This part ties a ball nut to the underside of a slide's carriage, carries up to 1,070 N of thrust, and in a crash is struck on its back by two bumpers with 5,000 N, 2,700 N of it the carriage's. Measured from the screw's axis and the nut flange's seat, the nut's body is 27.98 mm across and 37 mm long, must be free to shift 0.15 mm sideways before its four M5 screws on a 38 mm circle are tightened, and the carriage lies 19.5 mm above, at the top of a channel 38 mm wide and 4 mm deep in its underside, with M4 screws 19 and 33 mm back and two 3 mm dowels 26 mm back, all ±14 across. It runs in a trough 50 mm wide and 21 mm deep below the axis, with 10 mm bevelled corners, then between guide blocks 40 mm apart from 7.5 mm up; the bumpers, 11 mm wide and 16 mm high, are centred ±18.5 across and 3 mm below the axis. 1,500 a year.

The flange's seat must be square to the face under the carriage, or the nut binds. Both are cut in one set-up from 6061-T6 bar.

The bore is 28.5 mm, so the nut can move about 0.25 mm all round and find the screw's line; friction under its flange then holds it. The length of 38 mm covers the nut's 37 mm body, so the bumpers meet the housing and not the nut.

The outline follows the room. It is 47 mm wide below, which backs the bumpers almost to their outer edges, with 8 mm bevels to suit the trough. From 6 mm above the axis it narrows to 37 mm and passes the guide blocks with 1.5 mm each side, and the walls of the carriage's channel with 0.5 mm.

The M5 threads are 11.5 mm deep, and with their drill points they end short of the first M4 holes at 19 mm. In the crash the dowels pass on the carriage's 2,700 N: 1,350 N each, or 191 MPa in shear, less what the M4 screws hold by friction.

CAD program (OpenSCAD, mm):

```openscad
// Nut housing. Origin on the axis, in the face that takes the nut's flange

$fn = 96;

PITCH = [[2.5, 0.45], [3, 0.5], [4, 0.7], [5, 0.8], [6, 1.0]];  // ISO metric coarse
DRILL_POINT = 140;
RUN_OUT = 3;  // pitches drilled past a blind thread
REAM_RUN_OUT = 0.6;  // drilled past a blind reamed hole
LEAD_IN = 0.5;  // chamfer at the mouth of a seat
DOWEL_D = 3;  // ISO 2338 m6, shut in between two blind holes and tight in the first, of H7
DOWEL_L = 8;
DOWEL_HOLE = DOWEL_L / 2 + 0.2;
DOWEL_LEAD_IN = 0.4;
AXIS_Z = 26;
CHANNEL_Z = 45.5;
NUT_BODY_L = 37;
NUT_PCD = 38;
HOUSING_W = 47;
HOUSING_L = NUT_BODY_L + 1;  // its back face meets the bumpers
HOUSING_BELOW = 18;
HOUSING_BEVEL = 8;
HOUSING_NECK_W = 37;
HOUSING_STEP = 6;  // from this height above the axis it runs between the guide blocks
HOUSING_BORE = 28.5;  // the nut floats 0.25 in it to find the screw's line; it needs 0.15 of that
HOUSING_NUT_THREAD = 11.5;
HOUSING_TOP_THREAD = 7.5;
HOUSING_DOWEL_X = -26;  // two dowels between the screws carry the thrust
HOUSING_SCREW_SPAN = [14, 28];
eps = 0.01;

// Two rows of points [x, y], span apart.
function grid(xs, span) = [for (side = [-1, 1], x = xs) [x, side * span / 2]];

function row(middle, pitch, count) =
    [for (k = [0 : count - 1]) middle + (k - (count - 1) / 2) * pitch];

function square_grid(span) = grid(row(0, span, 2), span);

HOUSING_SCREWS = grid(row(HOUSING_DOWEL_X, HOUSING_SCREW_SPAN[0], 2), HOUSING_SCREW_SPAN[1]);
HOUSING_DOWELS = grid([HOUSING_DOWEL_X], HOUSING_SCREW_SPAN[1]);
NUT_SCREWS = square_grid(NUT_PCD * cos(45));

// Places at points [x, y] on a level face.
module level(points, z) {
    for (p = points) translate([p[0], p[1], z]) children();
}

// Places at points [y, z] on a face across the travel.
module across(points, x) {
    for (p = points) translate([x, p[0], p[1]]) rotate([0, 90, 0]) children();
}

// Holes run down from z = 0.
module bore(d, depth, lead_in = 0) {
    translate([0, 0, -depth]) cylinder(h = depth + eps, d = d);
    if (lead_in > 0)
        translate([0, 0, -lead_in - eps])
            cylinder(h = lead_in + 2 * eps, r1 = d / 2 - eps, r2 = d / 2 + lead_in + eps);
}

function point_length(d) = d / 2 / tan(DRILL_POINT / 2);

module drilled(d, depth, lead_in = 0) {
    bore(d, depth, lead_in);
    rotate_extrude()
        polygon([[0, -depth - point_length(d)], [d / 2, -depth], [d / 2, eps], [0, eps]]);
}

module tapped(size, thread) {
    pitch = lookup(size, PITCH);
    drilled(size - pitch, thread + RUN_OUT * pitch);
    bore(size, thread);
}

module reamed(d, depth) {
    drilled(d, depth + REAM_RUN_OUT, DOWEL_LEAD_IN);
}

// The closed outline of a section from its right half, which runs upward.
function mirrored(half) =
    concat(half, [for (i = [len(half) - 1 : -1 : 0]) [-half[i][0], half[i][1]]]);

module housing_outline() {
    side = HOUSING_W / 2;
    neck = HOUSING_NECK_W / 2;
    polygon(mirrored([
        [side - HOUSING_BEVEL, -HOUSING_BELOW],
        [side, HOUSING_BEVEL - HOUSING_BELOW],
        [side, HOUSING_STEP],
        [neck, HOUSING_STEP],
        [neck, CHANNEL_Z - AXIS_Z]
    ]));
}

module housing() {
    difference() {
        translate([-HOUSING_L, 0, 0])
            rotate([90, 0, 90])
                linear_extrude(HOUSING_L) housing_outline();
        across([[0, 0]], 0) bore(HOUSING_BORE, HOUSING_L + eps, LEAD_IN);
        across(NUT_SCREWS, 0) tapped(5, HOUSING_NUT_THREAD);
        level(HOUSING_SCREWS, CHANNEL_Z - AXIS_Z) tapped(4, HOUSING_TOP_THREAD);
        level(HOUSING_DOWELS, CHANNEL_Z - AXIS_Z) reamed(DOWEL_D, DOWEL_HOLE);
    }
}

housing();
```
